- Job: the seat of a pressure relief valve in the head of a door closer's steel piston. Oil from the piston's end face must lift a ball off it.
- Hole: 6 mm in diameter and 3.6 mm deep from the end face, narrowing to a 5 mm pocket behind.
- In the pocket a 4 mm hardened steel ball is pushed toward the end face by a spring. With the ball's centre 4.7 mm from the face, the spring gives 16 N in one head and 8 N in the other.
- The valves must open at about 50 and 25 bar, with the same seat in both.
- The seat must not stand out of the face or come loose. Pressure on it reaches 60 bar.
- It works in hydraulic oil. Two per closer, 100,000 a year.

The opening pressure sets the bore. 16 N at 5 MPa needs 3.2 mm², which is a 2 mm hole, and the same hole opens at 2.5 MPa with 8 N. A 4 mm ball on a 2 mm edge has its centre 1.73 mm above it, so a seat 3 mm long, flush with the face, puts the ball at the required 4.7 mm.

I turn it from free-cutting brass bar on an automatic lathe. Brass is softer than the ball, so the edge can bed to it. The ball's side is turned outward, so that the sealing edge is cut cleanly and not left by parting off.

The outside is 6.06 mm, a press fit in the 6 mm hole, with a chamfer at the inner end to start it. At 60 bar the oil pushes inward with about 150 N on the 25 mm² of face round the bore. The narrower pocket keeps the seat from being driven through, but it starts 0.6 mm behind the seat, and a seat that crept there would tighten the spring and open late. So the press fit has to hold it, and does: 0.01 mm of interference already gives a contact pressure of about 100 MPa, and with a friction of 0.1 the 2.5 mm of full diameter then hold about 470 N.

CAD program (OpenSCAD, mm):

```openscad
// Relief seat.

$fn = 96;

RELIEF_D = 2;
RELIEF_SEAT_D = 6;
RELIEF_SEAT_L = 3;
RELIEF_SEAT_FIT = 0.06;

RELIEF_SEAT = [
    [RELIEF_SEAT_D - 0.4, -RELIEF_SEAT_L],
    [RELIEF_SEAT_D + RELIEF_SEAT_FIT, 0.5 - RELIEF_SEAT_L],
    [RELIEF_SEAT_D + RELIEF_SEAT_FIT, 0]
];

// Half section of a round piece from (diameter, z) corners.
module section(points) {
    polygon([for (p = points) [p[0] / 2, p[1]]]);
}

module seat() {
    rotate_extrude()
        section(concat([[RELIEF_D, -RELIEF_SEAT_L]], RELIEF_SEAT, [[RELIEF_D, 0]]));
}

seat();
```
